Two of these grip the inner end of each arm of a drone, one above and one below, between two hub plates. The arm is a carbon tube of 25 mm outside diameter that starts 38 mm from the hub's centre; the plates' inner faces lie 15 mm above and below its axis. M3 bolts pass through plates and clamp at 46 and 80 mm from the centre, 16 mm to each side of the axis. Along the arm there is room from 30 to 100 mm. Rotor thrust levers the tube up or down here with at most 210 N. It works outdoors and may get damp. Eight are needed a year.

The bolts that hold the hub together should also grip the tube, so the clamp is split along the arm's axis. Each half is 14.5 mm high, which leaves 1 mm between them: the bolts close on the tube before metal meets metal.

The half is 40 mm wide. That leaves 1.9 mm between tube and bolt hole and 2.4 mm outside it. A length of 50 mm takes in both bolt rows and spreads 210 N over 25 x 50 mm, only 0.17 MPa on the carbon. Over the tube 2.5 mm of metal remains, backed by the hub plate.

I mill it from 6061-T6 with the same profile all along and then drill four 3.2 mm holes. Carbon corrodes bare aluminium in the wet, so it is anodised all over, the tube seat included. The outer edges have 0.8 mm chamfers.

CAD program (CadQuery, mm):

```python
"""Root clamp. Half a split clamp: the bolts draw two of them together across CLAMP_GAP.

Drawn as the upper half: z runs outward along the arm's axis from the tube's inner end, 38 mm from the hub's centre, and y points up to the hub plate.
"""

import cadquery as cq

M3_CLEAR = 3.2
TUBE_D = 25
ARM_FROM = 38
CLAMP_W = 40
CLAMP_H = 15
CLAMP_GAP = 1
CLAMP_EDGE = 0.8
BOLT_S = 16
ROOT_L = 50
ROOT_BOLTS = (46, 80)
SIDES = (-1, 1)

ROOT_CLAMP_BORES = [(s * BOLT_S, r - ARM_FROM) for r in ROOT_BOLTS for s in SIDES]

half = (
    cq.Workplane("XY")
    .center(0, (CLAMP_H + CLAMP_GAP / 2) / 2)
    .rect(CLAMP_W, CLAMP_H - CLAMP_GAP / 2)
    .extrude(ROOT_L)
    .edges("|Z")
    .chamfer(CLAMP_EDGE)
)
tube = cq.Workplane("XY").circle(TUBE_D / 2).extrude(ROOT_L)
bores = (
    cq.Workplane("XZ", origin=(0, CLAMP_H, 0))
    .pushPoints(ROOT_CLAMP_BORES)
    .circle(M3_CLEAR / 2)
    .extrude(CLAMP_H)
)

result = half.cut(tube).cut(bores)
```
